Two soft seats with 0.5 mm holes lie 2.0 mm apart in each pilot of a pneumatic valve terminal, and a single moving part must work both: pushed down 0.2 mm by the armature, it pushes a 1.5 mm ball off the lower seat and then shuts the upper one. Heights from the lower seat's face: the closed ball's top is at 0.04 mm; the fixed core has a 1.4 mm bore from 2.0 to 4.6 mm, through which exhaust air leaves, and a 1.2 mm guide bore from there to 14.4 mm; the armature, bonded on, has a 1.2 mm hole from 14.64 to 20.64 mm at rest, where a spring stands. The magnetic gap between core and armature closes to 0.04 mm, the load is 0.37 N at 8 bar, the air is dry but only filtered to 40 microns, and 220,000 are made a year.

The distance from tip to cone sets the order in which the two seats work, so both are turned in one piece. The material is stainless 303, which cuts cleanly and is practically non-magnetic. A magnetic needle would lead flux past the gap between core and armature and weaken the pull.

It is cut from wire, turned at the tip and ground centreless on the shank. The shank is 1.17 mm, so it slides in the guide with 0.015 mm all round.

- The tip is 0.3 mm wide and 2.06 mm long. It leaves 0.126 mm² of the seat's hole open for air, and carries 0.37 / 0.071 = 5 MPa.
- A 90 degree cone follows. It meets the upper seat's edge after exactly 0.2 mm of travel.
- The neck is 0.8 mm, which leaves 1.0 mm² in the core's wide bore for the exhaust. The full shank begins 4.8 mm from the tip, so it stays inside the guide at both ends of the stroke.
- At 20 mm long it has 5.4 mm of bond in the armature and ends 0.6 mm below the spring.

CAD program (CadQuery, mm):

```python
"""Needle, tip down at z = 0, which at rest lies 0.04 mm above the lower seat's face.

SEAT_Z, VENT_SEAT_Z, BALL_Z and NEEDLE_Z are heights above the valve's underside, 4.6 mm below that face.
"""

import cadquery as cq
from math import sqrt

SEAT_Z = 4.6
VENT_SEAT_Z = 6.6
ORIFICE = 0.5
BALL_D, LIFT = 1.5, 0.2
BALL_Z = SEAT_Z - sqrt(BALL_D**2 - ORIFICE**2) / 2
NEEDLE_D, NEEDLE_NECK, NEEDLE_TIP, NEEDLE_L, NEEDLE_STEP = 1.17, 0.8, 0.3, 20, 4.5
NEEDLE_Z = BALL_Z + BALL_D / 2


def turned(*outline):
    """An outline of (diameter, z) revolved about z."""
    return (
        cq.Workplane("XZ")
        .polyline([(d / 2, z) for d, z in outline])
        .close()
        .revolve(360, (0, 0, 0), (0, 1, 0))
    )


def needle_outline():
    """The tip pushes the ball off the supply seat; one lift on, the 90 degree cone shuts the vent seat."""
    seat = VENT_SEAT_Z + LIFT - NEEDLE_Z
    return [(NEEDLE_TIP, 0), (NEEDLE_TIP, seat - (ORIFICE - NEEDLE_TIP) / 2), (NEEDLE_NECK, seat + (NEEDLE_NECK - ORIFICE) / 2),
            (NEEDLE_NECK, NEEDLE_STEP), (NEEDLE_D, NEEDLE_STEP + 0.3)]


result = turned((0, 0), *needle_outline(), (NEEDLE_D, NEEDLE_L), (0, NEEDLE_L))
```
